Needed: the shaft of a 6,000 rpm servo motor, 20,000 a year. All positions are from the mounting face, positive rearward.
- Coupling: 14 h6, ending at -30, gripped over the outer 25 mm.
- Oil seal for a 15 h11 shaft, lips between -2.5 and 1.2.
- Front bearing 15 x 35 x 11, from 4 to 15, put on from the front past the seal's place. It locates the shaft both ways; a 15 x 1 circlip is at hand.
- Rotor core: bore 16.01, from 24.4 to 72, with a 4 x 4 x 45 key; a 3.5 mm ring of bore 16 at each end.
- Rear bearing 10 x 26 x 8, from 78 to 86, put on from the rear.
- Encoder hub: bore 8, from 89.5 to 94, held by an axial M3 screw.
- Loads: 5 N m, 200 N radially at -15, 50 N axially.

Every seat is round and they step down from a collar both ways, so this is a turned part with ground seats. C45 is strong enough: 200 N bends the 14.3 mm circlip groove with about 13 MPa. It also hardens where the seal runs.

The seal track is 14.95 mm, within the seal's tolerance but smaller than the bearing's bore, so the bearing slides over without marking it. The track begins at -2.9, which leaves the coupling its 25 mm.

The front journal is 15.005 mm. Its inner ring lies between the groove and a 19 mm collar, which also stops the front ring of the rotor at 20.9. The core seat is 16.03 mm, a press fit of 0.02 mm in the core, and the keyway is 2.5 mm deep.

A 13 mm shoulder stops the rear bearing at 78, on a 10.005 mm journal. The end is 7.98 mm for the encoder hub, tapped M3. Grinding the seats true to each other takes a 60° centre at both ends, and a plain M3 hole would give the rear centre only a sharp edge to run on. So the mouth of that hole has a 60° countersink, 4 mm across, which still leaves a flat 1.5 mm wide round it.

The part in CadQuery (millimetres):

```python
"""Shaft. z = 0 lies in the mounting face."""

from math import radians, tan
import cadquery as cq

M3 = (3, 0.5)
LEAD = 0.5
FRONT_BEARING, FRONT_BEARING_AT = (15, 35, 11, 21.4), 4
REAR_BEARING_AT = 78
FRONT_JOURNAL_D, REAR_JOURNAL_D = 15.005, 10.005    # k5
SHAFT_CLIP_D, SHAFT_CLIP_T = 14.3, 1                # DIN 471 15
CLIP_PLAY = 0.1
FRONT_BEARING_END = FRONT_BEARING_AT + FRONT_BEARING[2]
SHEET, LAYERS, STACK_AT = 0.35, 136, 24.4
STACK = SHEET * LAYERS
STACK_END = STACK_AT + STACK
ROW = STACK / 2
CORE_BORE = 16.01
KEY_W = 4
KEY_L = 45
KEYWAY_DEPTH = 2.5
BALANCE_W = 3.5
SHAFT_D, SHAFT_OUT, SHAFT_STEP_AT, SHAFT_STEP_L = 14, 30, -3.8, 0.9
CENTRE_D, CENTRE_DRILL, CENTRE_DEPTH = 5, 2.5, 5
REAR_CENTRE_D = 4                                   # the 60 degree mouth of the M3 hole, for grinding between centres
SEAL_TRACK_D = 14.95                                # within the seal's 15 h11; the front bearing slides over it freely
COLLAR_D, CORE_SEAT_D, SHOULDER_D = 19, 16.03, 13
STUB_D, STUB_AT, SHAFT_END_AT = 7.98, 87.5, 94
STUB_THREAD_L, STUB_DRILL_L = 6, 8.5
COLLAR_END_AT, CORE_SEAT_END_AT = STACK_AT - BALANCE_W, STACK_END + BALANCE_W + 1


def slope(height, angle):
    return height * tan(radians(angle))


def half_section(*points):
    """(radius, z) points as a sketch to revolve about z."""
    return cq.Workplane("XZ").polyline(points).close()


def blind_thread(d, pitch, thread_l, drill_l):
    """A tapped blind hole from z = 0 down, with its 140 degree drill point."""
    core = (d - pitch) / 2
    return half_section(
        (0, 0), (d / 2, 0), (d / 2, -thread_l), (core, -thread_l), (core, -drill_l), (0, -drill_l - slope(core, 20))
    ).revolve(360, (0, 0), (0, 1))


out, front, collar, seat = SHAFT_D / 2, FRONT_JOURNAL_D / 2, COLLAR_D / 2, CORE_SEAT_D / 2
track, shoulder, rear, stub = SEAL_TRACK_D / 2, SHOULDER_D / 2, REAR_JOURNAL_D / 2, STUB_D / 2
groove_at, drill = FRONT_BEARING_AT - SHAFT_CLIP_T - CLIP_PLAY, CENTRE_DRILL / 2

shaft = half_section(
    (0, CENTRE_DEPTH + slope(drill, 20) - SHAFT_OUT), (drill, CENTRE_DEPTH - SHAFT_OUT), (drill, slope(CENTRE_D / 2 - drill, 60) - SHAFT_OUT),
    (CENTRE_D / 2, -SHAFT_OUT), (out - LEAD, -SHAFT_OUT), (out, LEAD - SHAFT_OUT), (out, SHAFT_STEP_AT), (track, SHAFT_STEP_AT + SHAFT_STEP_L),
    (track, groove_at), (SHAFT_CLIP_D / 2, groove_at), (SHAFT_CLIP_D / 2, FRONT_BEARING_AT), (front, FRONT_BEARING_AT),
    (front, FRONT_BEARING_END), (collar, FRONT_BEARING_END), (collar, COLLAR_END_AT), (seat, COLLAR_END_AT),
    (seat, CORE_SEAT_END_AT - LEAD), (seat - LEAD, CORE_SEAT_END_AT), (shoulder, CORE_SEAT_END_AT), (shoulder, REAR_BEARING_AT),
    (rear, REAR_BEARING_AT), (rear, STUB_AT - LEAD), (rear - LEAD, STUB_AT), (stub, STUB_AT),
    (stub, SHAFT_END_AT - LEAD), (stub - LEAD, SHAFT_END_AT), (REAR_CENTRE_D / 2, SHAFT_END_AT),
    (0, SHAFT_END_AT - slope(REAR_CENTRE_D / 2, 60)),
).revolve(360, (0, 0), (0, 1))

keyway = (
    cq.Workplane(cq.Plane(origin=(0, CORE_BORE / 2 - KEYWAY_DEPTH, STACK_AT + ROW), xDir=(0, 0, 1), normal=(0, 1, 0)))
    .slot2D(KEY_L, KEY_W)
    .extrude(KEY_W)
)

result = (
    shaft
    .cut(blind_thread(*M3, STUB_THREAD_L, STUB_DRILL_L).translate((0, 0, SHAFT_END_AT)))
    .cut(keyway)
)
```
